The rocker swings a track's output shaft between two facing bevel gears in a pool cleaner's gearbox. Measure y from the machine's middle, the rest from the pivot, a 3 mm pin along y.

- Output shaft: 6 mm hexagon, 32.3 above the pivot, swinging 7.6° each way. Its bearings, 10 × 22 × 6, start at y 138 and 159.5.
- Walls: y 108 and 166. The outer has a slot for the shaft, 31.5 × 19; keep grit out of it.
- Fixed stops: 17.5 fore and aft, 32 up, at y 161.5.
- Two face cams on a fore-and-aft spindle, 8.2 thick, at y 149, 11 up. Their faces are 21 fore and aft, their lobes 4.1 high, 12.2 to 16 from the spindle. Outboard they move upward.
- A gear pin's spacer, 6 thick, runs fore and aft past the rocker at y 128, 11.4 up.

At stall the track pulls with 56 N at y 187.5, and the gears part with 31 N. Flooded, no grease. 200,000 a year.

Bearings, pivot and cam followers have to stay true to each other, so they are one acetal moulding, which also slides on the cams and the pin without grease.

A barrel holds both bearings. The track pulls outside them, so it alone loads the outer one with 56 × 46.5 / 21.5 = 121 N. The barrel's ends have a radius of 13.2, and the outer end meets the stops, which set the depth of each mesh.

The pivot tube is 42 mm long, to resist that overhung pull. The web above it has a 10 mm hole for the cams' spindle.

Two noses, 15 mm up, reach 19 mm fore and aft and end in balls of 1.5 mm radius. I put them outboard, at y 162.5, where the cams move the way that a pushed nose rises. Parting the gears loads a nose with 31 × 32 / 15 = 66 N, so ribs back them.

A shutter, 44 × 24, covers the wall's slot at both ends of the swing. A thin diaphragm between the bearings holds back grit that gets past the outer one.

CAD program (build123d, mm):

```python
"""Rocker. Upright, with x fore and aft and z up from the pivot; y runs outward from the machine's middle."""

import math
from build123d import *

DRAFT = 0.7  # degrees, on ribs, bosses and bores
SIDES = (-1, 1)  # fore and aft
PIN = 3
DRIVE_BEARING = (10, 22, 6)
PULLEY_X = 8.5
SHAFT_Z = 103
MITRE_SEAT = 14
INPUT_Y = 124
CAM_Y = 149
CAM_Z = 82
PIVOT_X, PIVOT_Z = PULLEY_X / 2, 71
ROCKER_ARM = math.hypot(PIVOT_X, SHAFT_Z - PIVOT_Z)
NOSE_Y, NOSE_ARM, NOSE_L, NOSE_R = 162.5, 15, 19, 1.5  # outboard, where the cams turn the way that a pushed nose swings
OUTER_SEAT_Y = 159.5
ROCKER_BOSS_R = 13.2
X, Y, Z = Vector(1, 0, 0), Vector(0, 1, 0), Vector(0, 0, 1)
CUT = Mode.SUBTRACT


class Via(tuple):
    """The middle point of an arc in an outline."""

    def __new__(cls, u, v):
        return super().__new__(cls, (u, v))


def tan(degrees):
    return math.tan(math.radians(degrees))


def polar(r, degrees):
    return r * math.cos(math.radians(degrees)), r * math.sin(math.radians(degrees))


def at_x(x):
    """A sketch plane with coordinates y, z."""
    return Plane.YZ.offset(x)


def at_y(y):
    """A sketch plane with coordinates x, z; its normal is -y."""
    return Plane.XZ.offset(-y)


def at_z(z):
    return Plane.XY.offset(z)


def moved(points, change):
    return [Via(*change(*p)) if isinstance(p, Via) else change(*p) for p in points]


def both(half):
    """A whole outline from its half at u >= 0."""
    return [*half, *moved([p for p in half[::-1] if p[0]], lambda u, v: (-u, v))]


def box(u0, u1, v0, v1):
    return [(u0, v0), (u1, v0), (u1, v1), (u0, v1)]


def inset(points, by):
    """The outline moved inward all round."""
    corners = [Vector(*p) for p in points]
    trios = list(zip(corners[-1:] + corners, corners, corners[1:] + corners[:1]))
    way = math.copysign(1, sum(b.cross(c).Z for _, b, c in trios))
    out = []
    for p, (a, b, c) in zip(points, trios):
        n, m = Z.cross(b - a).normalized(), Z.cross(c - b).normalized()
        q = b + (n + m) * (way * by / (1 + n.dot(m)))
        out.append(Via(q.X, q.Y) if isinstance(p, Via) else (q.X, q.Y))
    return out


def sketch(points, plane=Plane.XY):
    """A face from corners and the middle points of arcs."""
    spots, edges = [plane.from_local_coords((*p, 0)) for p in points], []
    for k, p in enumerate(points):
        if not isinstance(p, Via):
            a, b, c = (spots[(k + i) % len(spots)] for i in range(3))
            edges.append(Edge.make_three_point_arc(a, b, c) if isinstance(points[(k + 1) % len(points)], Via) else Edge.make_line(a, b))
    return Face(Wire(edges))


def lofted(*sections, ruled=True):
    """A solid through (outline, plane) sections."""
    return Solid.make_loft([sketch(*s).outer_wire() for s in sections], ruled)


def prism(points, plane, start, end, draft=0.0):
    """An outline drawn from plane(start) to plane(end), narrowing by the draft."""
    if draft:
        return lofted((points, plane(start)), (inset(points, abs(end - start) * tan(draft)), plane(end)))
    return Solid.extrude(sketch(points, plane(start)), plane(end).origin - plane(start).origin)


def cone(d, start, end, draft=DRAFT):
    way = Vector(end) - Vector(start)
    plane = Plane(start, z_dir=way)
    return Solid.make_cone(d / 2, d / 2 - way.length * tan(draft), way.length, plane) if draft else Solid.make_cylinder(d / 2, way.length, plane)


def turned(profile, origin=(0, 0, 0), axis=Z, seam=X):
    """A profile of (radius, height) revolved about an axis."""
    return Solid.revolve(sketch(profile, Plane(origin, seam, seam.cross(axis))), 360, Axis(origin, axis))


def pad(points, plane, start, end, mode=Mode.ADD, draft=DRAFT):
    """Feature: a drafted extrusion."""
    add(prism(points, plane, start, end, draft), mode=mode)


def peg(d, start, end, mode=Mode.ADD, draft=DRAFT):
    """Feature: a boss or cored hole, d across at its start."""
    add(cone(d, start, end, draft), mode=mode)


def seat(r, floor, mouth):
    """Profile points of a bearing's drafted seat, with a lead-in. r is negative for a journal."""
    way = math.copysign(1, mouth - floor)
    return [(abs(r + 0.1), floor), (abs(r + 0.18), mouth - way * 0.5), (abs(r + 0.55), mouth)]


def crush_ribs(r, floor, mouth, origin=(0, 0, 0), axis=Z, across=X):
    """Feature: six straight ribs in a seat, which take up the moulding's scatter and grip the bearing along its width."""
    way, frame = math.copysign(1, mouth - floor), Plane(origin, across, axis).location
    rib = turned([(0, floor - way * 0.3), (0.6, floor - way * 0.3), (0.6, mouth - way * 1.6), (0.2, mouth - way * 0.6), (0, mouth - way * 0.6)])
    add([frame * Pos(*polar(abs(r + 0.56), 60 * k + 30)) * rib for k in range(6)])


ROCKER_END = 166  # it bears on the housing's wall against the mitre's thrust

a, b, r, boss = INPUT_Y + MITRE_SEAT, OUTER_SEAT_Y, DRIVE_BEARING[1] / 2, ROCKER_BOSS_R
middle = (a + b + 6) / 2
with BuildPart() as rocker:
    add(turned([(0, a), (boss, a), (boss, a + 7), (9.8, a + 9.5), (9.8, b - 3.5), (boss, b - 1), (boss, ROCKER_END), (0, ROCKER_END)], (0, 0, ROCKER_ARM), Y, Z))
    shutter = moved(both([(0, 12), (10.5, 11.5), Via(22, 0), (10.5, -11.5), (0, -12)]), lambda x, z: (x, z + ROCKER_ARM))
    add(prism(shutter, at_y, ROCKER_END, ROCKER_END - 2) & prism(both([(0, ROCKER_END - 1.8), (23, ROCKER_END - 1.5), (23, ROCKER_END)]), at_z, 0, 50))  # it keeps grit out of the housing's slot
    peg(7, (0, 116.2, 0), (0, 158, 0), draft=0)
    for way in SIDES:
        pad([(122, 0), (157, 0), (NOSE_Y + 1, 10), (NOSE_Y + 1, 22), (140.5, 25), (140.5, 17.5)], at_x, 0, way * 1.7, draft=2)
        tip = way * (NOSE_L - NOSE_R)
        add(turned([(0, 0), (1.95, 0), (NOSE_R, abs(tip)), Via(NOSE_R / math.sqrt(2), abs(tip) + NOSE_R / math.sqrt(2)), (0, NOSE_L)], (0, NOSE_Y, NOSE_ARM), X * way, Z))
        add(lofted((box(NOSE_Y - 1.3, NOSE_Y + 1.3, 9.5, ROCKER_ARM - 2), at_x(0)), (box(NOSE_Y - 1, NOSE_Y + 1, NOSE_ARM - 1.1, NOSE_ARM + 1.1), at_x(way * 14.5))))
    diaphragm = [(7.2, middle - 0.9), (3.85, middle - 0.8), (3.8, middle), (3.85, middle + 0.8), (7.2, middle + 0.9)]  # it stops the grit that passes the outer bearing
    add(turned([(0, a), *seat(r, a + 6, a)[::-1], (9.4, a + 6), (7.3, a + 8.5), *diaphragm, (7.3, b - 2.5), (9.4, b), *seat(r, b, ROCKER_END), (0, ROCKER_END)], (0, 0, ROCKER_ARM), Y, Z), mode=CUT)
    crush_ribs(r, a + 6, a, (0, 0, ROCKER_ARM), Y, Z)
    crush_ribs(r, b, ROCKER_END, (0, 0, ROCKER_ARM), Y, Z)
    peg(PIN + 0.2, (0, 116, 0), (0, 158, 0), CUT, 0)
    peg(10, (-3, CAM_Y, CAM_Z - PIVOT_Z), (3, CAM_Y, CAM_Z - PIVOT_Z), CUT, 0)

result = rocker.part
```
